A patient with one good hand sets a time on a console by turning this knob. Heights are from the floor of the round recess in which it stands.
- Shaft: 6 mm across, 4.5 over its flat; it ends at 13.0, and the flat is the last 7 mm. It turns 300° between stops.
- Nut and bush round the shaft: 11.6 across, up to 3.0.
- Recess: 1.3 deep, 26.5 across at its floor and flaring outward. The film above it has a 29 mm hole.
- A printed arc of 17 mm radius round the shaft must stay visible.
- A glued disc, 20.5 across and 0.5 thick, covers the top and carries the pointer, opposite the shaft's flat.
- It goes on by hand pressure, without a screw, and should look like metal.
- 20,000 a year.

A weak grip wants a large, ribbed skirt, and the printed arc allows a radius under 17 mm. The knob is 27 mm across at the foot, 24 at the top and 14.5 high. Twenty flutes, 0.7 mm deep at the foot, run out toward the top.

It is moulded in ABS, which takes chrome plating well. The inside is hollow, so the skirt is about 2 mm thick between the flutes and clears the nut.

A central hub, 6.5 mm long, grips the D shaft. Its bore is 6.06 mm, an easy fit, and three small ribs opposite the flat stand 0.15 mm into the shaft's circle. They crush as the knob goes on and press the shaft against the flat, which takes up the play. The bore must be masked before plating: a metal skin of about 0.03 mm a side would fill its 0.06 mm of play and keep the ribs from crushing. The bore opens toward its mouth by 0.55° a side for the mould, so the grip is best near the roof. The seat is short, and its hold is to be tested.

A recess 0.5 mm deep sets the disc flush.

The part in CadQuery (millimetres):

```python
"""Knob. The pointer lies toward +y, opposite the shaft's flat.

z = 0 is the knob's foot, 0.5 above the recess's floor. KNOB_LIFT and BOARD_TOP count from the panel's face, 1.3 above that floor.
"""

import math

import cadquery as cq

BORE_DRAFT = 0.55
WELL_DEEP = 1.3
WELL_FLOOR = 2
KNOB_SKIRT_D, KNOB_TOP_D, KNOB_H, KNOB_WALL, KNOB_FLUTES, KNOB_LIFT = 27, 24, 14.5, 1.8, 20, -0.8
KNOB_CAP_D = 20.5
KNOB_CAP_T = 0.5
CRUSH, CRUSH_RIBS = 0.15, (30, 90, 150)  # how far three ribs in a knob's hub stand into the shaft, and where
POT_SHAFT = 6
POT_FLAT = 4.5
POT_FLAT_L = 7
POT_FRONT = 10
POT_LEN = 15
BOARD_TOP = -WELL_DEEP - WELL_FLOOR - POT_FRONT


def cone(bottom_r, top_r, height, z=0):
    return cq.Workplane(obj=cq.Solid.makeCone(bottom_r, top_r, height, cq.Vector(0, 0, z)))


def bore_profile(grow):
    """The D shaft's bore with its crush ribs, widened by grow on every side."""
    ribs = [
        cq.Location((0, 0, 0), (0, 0, 1), angle) * cq.Location((POT_SHAFT / 2 - CRUSH + 0.5, 0, 0))
        for angle in CRUSH_RIBS
    ]
    return (
        cq.Sketch()
        .circle(POT_SHAFT / 2 + 0.03 + grow)
        .push([(0, POT_SHAFT / 2 - POT_FLAT - 2 - grow)])
        .rect(POT_SHAFT + 1, 4, mode="s")
        .reset()
        .push(ribs)
        .circle(0.5 - grow, mode="s")
        .reset()
        .clean()
    )


roof = BOARD_TOP + POT_FRONT + POT_LEN - KNOB_LIFT
knob = cone(KNOB_SKIRT_D / 2, KNOB_TOP_D / 2, KNOB_H).faces(">Z").edges().fillet(0.8)

flute = (
    cq.Workplane("XY")
    .circle(2.3)
    .extrude(KNOB_H, both=True)
    .rotate((0, 0, 0), (0, 1, 0), -3)
    .translate((KNOB_SKIRT_D / 2 + 1.6, 0, 0))
)
for i in range(KNOB_FLUTES):
    knob = knob.cut(flute.rotate((0, 0, 0), (0, 0, 1), (i + 0.5) * 360 / KNOB_FLUTES))

knob = knob.cut(cq.Workplane("XY", origin=(0, 0, KNOB_H - KNOB_CAP_T)).circle(KNOB_CAP_D / 2 + 0.1).extrude(1))
knob = knob.cut(cone(KNOB_SKIRT_D / 2 - KNOB_WALL - 0.3, KNOB_TOP_D / 2 - KNOB_WALL, roof))
# the hub grips the D shaft
knob = knob.union(cone(POT_SHAFT / 2 + 1.3, POT_SHAFT / 2 + 1.5, POT_FLAT_L - 0.5, roof - POT_FLAT_L + 0.5))
knob = knob.edges(
    cq.selectors.BoxSelector((-11, -11, roof - 0.1), (11, 11, roof + 0.1), boundingbox=True)
).fillet(KNOB_WALL / 2)  # where skirt and hub meet the roof

bore = (
    cq.Workplane("XY", origin=(0, 0, roof - POT_FLAT_L))
    .placeSketch(
        bore_profile(POT_FLAT_L * math.tan(math.radians(BORE_DRAFT))),
        bore_profile(0).moved(cq.Location((0, 0, POT_FLAT_L))),
    )
    .loft()
)

result = knob.cut(bore)
```
